Front window of a door lock's keypad, outdoors in sun and rain, -30 to 60 °C. Twelve touch pads and twelve lamps on a board taped to its back work through it. 150,000 a year.

In mm: x from the centreline, y up from the key cylinder's axis, z out from the door.
- Recess at its ledge (z 16.5): sides x ±30.15; top arc through (±23, 79.15) and (0, 89.15), with level shoulders, radius 1.5 at both ends of each; bottom arc from (±30.15, 30.85) to (0, 28.35), corner radius 7.15. Walls lean out 2°; rim at z 19.5.
- A 1.5 foam gasket on the ledge, to be pressed to 1.0.
- Board 51 x 41 x 1.6 centred on (0, 54.5), each corner cut away by 6 x 6.5.
- Holder behind: floor at z 11.5, with holes for 2.2 tapping screws at x ±22.5, y 37.5 and 71.5. These screws pull the window in.

Light has to pass and fingers will knock it, so I mould it in polycarbonate, 1.8 mm thick. It has to be a UV-stabilised grade, as plain polycarbonate yellows and turns brittle in the sun. Its front lies at z 19.3, 0.2 mm below the rim, where it is protected. The outline is 0.15 mm smaller than the recess all round.

Four bosses, 4.6 mm across, run from the back at z 17.5 to the holder's floor at 11.5. When the screws are tight the bosses stand on that floor and set the gasket to 1.0 mm, however hard the screws are driven. They pass the board's cut corners with 0.6 mm to spare. Their blind holes, 1.75 mm at the bottom, stop 0.3 mm short of the window's back, so the front stays whole.

The bosses and holes taper 1° for the mould. The gate needs a place where its stub cannot touch the recess: a flat 0.5 mm deep in the middle of the lower edge.

CAD program (OpenSCAD, mm):

```openscad
// Touch face.

$fn = 96;

WALL = 2;
DRAFT = 1;
GATE_FLAT = 0.5;
TOUCH = [30, 89, 79, 23, 28.5, 2.5, 7];  // half width, top, shoulder, half chord, bottom, its sag, corner
TOUCH_Z = 17.5;
TOUCH_T = 1.8;
HOLDER_Z = 9.5;
KEYPAD_Y = 54.5;
TOUCH_SCREWS = [for (x = [-22.5, 22.5], y = [-17, 17]) [x, KEYPAD_Y + y]];
EPS = 0.01;

half = TOUCH[0];
top = TOUCH[1];
shoulder = TOUCH[2];
chord = TOUCH[3];
bottom = TOUCH[4];
sag = TOUCH[5];
corner = TOUCH[6];
shoulder_r = 1.5;

// radius of an arc from its half chord and its rise
function arc_radius(c, rise) = (c * c + rise * rise) / (2 * rise);

// Bosses or cored holes at the screws, d across at their end and wider toward their root.
// The root runs on by EPS, into the plate or out of the open end.
module bosses(d, root, end, draft = DRAFT) {
    high = abs(end - root) + EPS;
    for (p = TOUCH_SCREWS)
        translate([p[0], p[1], root])
            rotate([end < root ? 180 : 0, 0, 0])
                translate([0, 0, -EPS])
                    cylinder(h = high, r1 = d / 2 + high * tan(draft), r2 = d / 2);
}

// the face below its shoulders, with a bowed lower edge
module lower_outline() {
    r = arc_radius(half, sag);
    offset(r = shoulder_r) offset(delta = -shoulder_r)
        intersection() {
            translate([-half, 0]) square([2 * half, shoulder]);
            offset(r = corner) offset(delta = -corner)
                intersection() {
                    translate([-half, 0]) square([2 * half, top]);
                    translate([0, bottom + r]) circle(r, $fn = 720);
                }
        }
}

// the arch above the shoulders, reaching 1 mm into the lower part
module arch_outline() {
    r = arc_radius(chord, top - shoulder);
    intersection() {
        translate([0, top - r]) circle(r, $fn = 360);
        translate([-half, shoulder - 1]) square([2 * half, top - shoulder + 2]);
    }
}

module face() {
    translate([0, 0, TOUCH_Z])
        linear_extrude(TOUCH_T)
            offset(r = -shoulder_r) offset(delta = shoulder_r)
                union() {
                    lower_outline();
                    arch_outline();
                }
}

// a flat on the lower edge keeps the gate's stub off the recess
module gate() {
    translate([-half, bottom + GATE_FLAT - 5, TOUCH_Z - 2 * TOUCH_T])
        cube([2 * half, 5, 4 * TOUCH_T]);
}

difference() {
    union() {
        difference() {
            face();
            gate();
        }
        bosses(4.6, TOUCH_Z, HOLDER_Z + WALL);
    }
    bosses(1.75, HOLDER_Z + WALL, TOUCH_Z - 0.3);
}
```
